A table-top twin hot-air engine needs a plate to carry it. Datum: x along the plate, y across it, from the point midway between the two engine legs.
- Three legs stand at (0, −24), (0, 24) and (65.5, −8). Each takes an M3 screw from below and has two pips, 3.36 mm across and 1.6 mm high, 3.7 mm either side of the screw along x. The pips must aim the leg within 0.5°.
- A generator clamp takes M3 screws at (33, −31) and (87, −31).
- Two loose burner cans, 46 mm across, stand at (−41.5, −22.3) and (−42.5, 25.8).
- The flywheel reaches x = 93.5, and the plate should pass it.
- Stick-on feet, 12 mm across, go under the corners.
- Room: 180 × 110 mm. Mass: 250 g at most.
- Indoor use, with spilt alcohol. 20,000 a year.

The plate is galvanised DX51D steel, blanked and pierced in one die, which pays at 20,000 a year. It measures 160 × 88 mm with 4 mm corners and ends at x = 95, just past the flywheel.

At 2 mm it is thicker than the 1.6 mm pips, so they do not stand out below, and it weighs about 218 g. At 3 mm it would weigh about 327 g and miss the limit.

Each leg gets one slot, 10.8 × 3.4 mm, for both pips and the screw. The pips have 0.04 mm of play across it, which over their 7.4 mm spacing is 0.3°. The clamp's holes are 3.4 mm, also wider than the plate is thick, so the punches are sturdy. Four more 3.4 mm holes are spare.

The far can's seat overhangs the edge by about 3.5 mm. Its centre lies 18 mm inside, so it stands safely.

The part in CadQuery (millimetres):

```python
"""Base."""

import cadquery as cq

BASE_L, BASE_W, BASE_T, BASE_R, BASE_X = 160, 88, 2, 4, 15
M3_CLEAR = 3.4
PIP_SPAN = 7.4
SPARE_HOLES = [(26, -7), (36, -7), (33, 18), (87, 18)]
UNIT_Y = 24
CRANK_X = 65.5
POST_Y = -8
MOTOR_X = 60
STRAP_Y = -31
STRAP_SPAN = 54
LEGS = [(0, -UNIT_Y), (0, UNIT_Y), (CRANK_X, POST_Y)]
STRAP_SCREWS = [(MOTOR_X + side * STRAP_SPAN / 2, STRAP_Y) for side in (-1, 1)]

base = (
    cq.Workplane("XY", origin=(BASE_X, 0, 0))
    .box(BASE_L, BASE_W, BASE_T, centered=(True, True, False))
    .edges("|Z")
    .fillet(BASE_R)
    .faces(">Z")
    .workplane(origin=(0, 0, 0))
    .pushPoints(LEGS)
    .slot2D(PIP_SPAN + M3_CLEAR, M3_CLEAR)
    .cutThruAll()
    .faces(">Z")
    .workplane(origin=(0, 0, 0))
    .pushPoints(STRAP_SCREWS + SPARE_HOLES)
    .hole(M3_CLEAR)
)

result = base
```
